A parachute launcher's piston is held down by one small lever, which a micro servo releases. Design the lever; 100 a year.

Datum: its 3 mm pivot pin, which crosses a fork with a 2.6 mm slot.
- On one side, 9.5 mm away, runs the piston's vertical stem: 10 mm in diameter, with a 4 mm neck 7 mm long. The neck's lower shoulder lies 4.5 mm above the pin and pulls up with 91 N.
- On the other side, 36 mm away and 7.75 mm above the pin, is the servo's axis. Its crank pin, 4.5 mm in diameter, circles at 10 mm and stands straight below that axis when set. It then swings away by 90°.
- A 2 mm safety clip passes through fork and lever, level with the pin and 11 mm from it on the servo's side.

The lever may turn 35° to free the stem. The servo is rated at 0.1 N m. It waits outdoors for months and must then work once.

The servo is weak, so the lever must reduce the load and give it no turning effect. The nose bears on the stem's shoulder about 6 mm from the pin and the tail rests on the crank at 36 mm, which leaves 91 × 6 / 36 = 15 N. I shape the toe as an arc of 7.75 mm radius about the servo's axis. The force then points through that axis, and only friction is left: 15 × 0.3 × 0.0078 = 0.035 N m.

The profile is flat, so it is cut by laser from 2 mm stainless 304, which does not rust while it waits. In the 2.6 mm slot it has 0.3 mm each side. Tumbling smooths the sliding edges, and passivating follows.

The nose is the weak point, 2.6 mm deep where it leaves the body. With the whole load at its tip, 3.2 mm out, it sees 91 × 3.2 / 2.33 mm³ = 125 MPa, below the steel's yield of about 200. The pin's hole has 0.2 mm of play and the clip's 0.3, so neither binds.

CAD program (OpenSCAD, mm):

```openscad
// Sear. About its pin. The toe is an arc about the servo's axis, so that the load cannot turn the crank.

$fn = 96;

STEM_D = 10;
STEM_NECK_D = 4;
SEAR_T = 2;
SEAR_W = 6;
SEAR_RISE = 4.5;
SEAR_TAIL = 36;
SEAR_PLAY = 0.3;
SEAR_PIN_X = 9.5;
SEAR_PIN_D = 3;
SAFETY_AT = 11;
SAFETY_D = 2;
LATCH_REACH = 10;
CRANK_D = 4.5;
LATCH_RISE = LATCH_REACH - CRANK_D / 2;

w = SEAR_W / 2;
tip = STEM_NECK_D / 2 + SEAR_PLAY - SEAR_PIN_X;
throat = STEM_D / 2 + 0.5 - SEAR_PIN_X;

module holes(d, points) {
    for (p = points)
        translate(p) circle(d = d);
}

// A rectangle between two x and two y.
module span(x0, x1, y0, y1) {
    translate([x0, y0]) square([x1 - x0, y1 - y0]);
}

module plan() {
    difference() {
        union() {
            intersection() {
                translate([SEAR_TAIL, LATCH_RISE]) circle(LATCH_RISE);
                span(SEAR_TAIL - 6, SEAR_TAIL + 3, -w, w);
            }
            polygon([
                [throat, SEAR_RISE], [throat, 0], [0, -w], [SAFETY_AT + 3, -w],
                [SEAR_TAIL - 3, 0.6], [SEAR_TAIL + 3, 1], [SEAR_TAIL + 3, 4], [w + 2, w],
                [1, SEAR_RISE + 3], [-3, SEAR_RISE + 3], [tip, SEAR_RISE + 1.5], [tip, SEAR_RISE]
            ]);
            circle(-throat);
        }
        holes(SEAR_PIN_D + 0.2, [[0, 0]]);
        holes(SAFETY_D + SEAR_PLAY, [[SAFETY_AT, 0]]);
    }
}

linear_extrude(SEAR_T) plan();
```
